- Three push keys for setting up a small machine drive by finger, used now and then.
- Datum: outside of the box wall at the middle key. The wall is 2 mm thick.
- Windows in the wall: three, 11 mm apart, each 9.9 × 8.5 outside and narrowing inward by 3° a side. The outer two end in half rounds.
- Behind each window is a switch plunger, 2.6 wide and 1.1 high, 2.8 mm behind the datum and 0.85 above the window's middle.
- A resting key must not press its switch.
- The piece goes in from inside the box, with no screws or glue, and must keep a 1 mm wire out.
- 4,000 a year.

All three keys are one piece of silicone, joined by a web behind the wall. The web closes the windows and keeps the keys from falling out. Nothing holds its rim against the wall, so the switches' own springs push the keys back, and their plungers keep the piece from dropping into the box. The web is 0.5 mm thick, so it flexes easily, and at 33 × 10.4 mm it laps the windows all round.

The keys are 9.4 × 8 at the web and taper by 2°, opposite to the windows, so the gap widens outward and a key does not jam. They stand 0.3 mm proud, enough to feel.

The plungers sit above the middle of the keys, so each key has its own nub there, 2.6 × 1.2 mm and 0.2 high. Wall, web and nub add up to 2.7 mm, which leaves 0.1 mm before the switch. Compression moulding suits such a thin web, with the mould parted at the wall's inner face.

The part in CadQuery (millimetres):

```python
"""Keypad. Three keys on a web that flexes; z = 0 is the outside of the box wall, z points out of the box and y points down."""

import cadquery as cq

KEYS_Z = 76.5
KEY_PITCH = 11
KEY_L = 9.4
KEY_H = 8
BOX_WALL = 2
KEY_WEB = 0.5
BOARD_Z = 78.2
SWITCH_Z = BOARD_Z - 0.85


def level(z):
    return cq.Workplane("XY", origin=(0, 0, z))


def rounded(length, width, radius):
    return cq.Sketch().rect(length, width).vertices().fillet(radius)


def outer_key():
    inner = KEY_PITCH - KEY_L / 2
    middle = KEY_PITCH + (KEY_L - KEY_H) / 2
    r = KEY_H / 2
    return (
        cq.Sketch()
        .segment((middle, r), (inner, r))
        .segment((inner, r), (inner, -r))
        .segment((inner, -r), (middle, -r))
        .arc((middle, -r), (middle + r, 0), (middle, r))  # the outer keys end in half rounds
        .assemble()
        .vertices("<X")
        .fillet(0.6)
    )


web = level(-BOX_WALL - KEY_WEB).placeSketch(rounded(2 * KEY_PITCH + KEY_L + 1.6, KEY_H + 2.4, 2)).extrude(KEY_WEB)

middle_key = level(-BOX_WALL).placeSketch(rounded(KEY_L, KEY_H, 0.6)).extrude(BOX_WALL + 0.3, taper=2)
right_key = level(-BOX_WALL).placeSketch(outer_key()).extrude(BOX_WALL + 0.3, taper=2)
left_key = right_key.mirror("YZ")

# nubs over the switches
nubs = (
    level(-BOX_WALL - KEY_WEB)
    .pushPoints([(k * KEY_PITCH, KEYS_Z - SWITCH_Z) for k in (-1, 0, 1)])
    .placeSketch(rounded(2.6, 1.2, 0.4))
    .extrude(-0.2, taper=10)
)

result = web.union(middle_key).union(right_key).union(left_key).union(nubs)
```
